Background: a locket snaps shut when a small post on its back half passes through a hole in the lid's rim plate, opposite the hinge. The post is the part wanted.

Heights are from the seam, positive into the lid; positions from the post's axis.
- Back half: a 0.4 mm plate below the seam with a 0.95 mm hole. The dome's inside lies about 0.8 mm below the seam at the post's outer side. Torch soldered.
- Lid: a 0.4 mm plate with a 1.15 mm hole, centred 0.085 mm further from the hinge, its mouth countersunk to 1.4 mm. The hole is drilled from the post's mark once the halves are hinged.
- Inside the lid, a picture film ends 0.75 mm from the axis on the hinge side, and the dome leaves about 0.85 mm of height.
- The hinge yields sideways at about 170 N/mm (estimate).
- Lifting the lid should take 3 to 10 N, with friction about 0.2. When shut, the lid should not rattle.
- Silver plated, no nickel. 20,000 a year.

The click has to come from a few hundredths of a millimetre of overlap, so the head's shape decides everything.

The shank is 0.9 mm brass C260 wire and the head 1.1 mm, cold headed in one blow. The head reaches 0.06 mm past the hole's edge on the hinge side. At 170 N/mm, that is about 10 N sideways.

Under the head, a cone widens from 0.15 to 0.55 mm above the seam, a slope of 1 in 4. With friction of 0.2 the lift is 10 × 0.45/0.95 = 4.7 N. A square shoulder would lock. When shut, the cone still overlaps the hole's edge by about 0.02 mm, which takes up the hinge's play and draws the lid down.

The nose is rounded at 0.2 mm as a lead-in and tops out at 0.75 mm. The foot reaches 0.78 mm below the seam and stands on the dome, so pressing the lid shut does not load the solder alone.

On opening, the lift pulls at the head's hinge side and bends the post the same way as the sideways force. Bending at the seam is (10 + 4.7) × 0.55/0.072 = 112 MPa, and the pull itself adds 7 MPa. The torch leaves the brass soft, with a yield of roughly 100 MPa, so the post's skin yields a little at first. The full section carries about 100 × 0.9³/6 = 12 N·mm against 8.1 N·mm, so the post holds, but with little to spare.

CAD program (OpenSCAD, mm):

```openscad
// Catch pin.

$fn = 96;

catch_d = 0.9;
catch_head_d = 1.1;
catch_nose_r = 0.2;
// heights over the seam; the foot stands on the dome
catch_foot = -0.78;
catch_neck = 0.15;
catch_barb = 0.55;

nose_x = catch_head_d / 2 - catch_nose_r;

module catch_pin() {
    rotate_extrude()
        polygon(concat(
            [
                [0, catch_foot],
                [catch_d / 2, catch_foot],
                [catch_d / 2, catch_neck]
            ],
            // rounded nose, from the barb up to the flat top
            [for (i = [0 : $fn / 4])
                let (a = i * 360 / $fn)
                [nose_x + catch_nose_r * cos(a), catch_barb + catch_nose_r * sin(a)]],
            [[0, catch_barb + catch_nose_r]]
        ));
}

catch_pin();
```
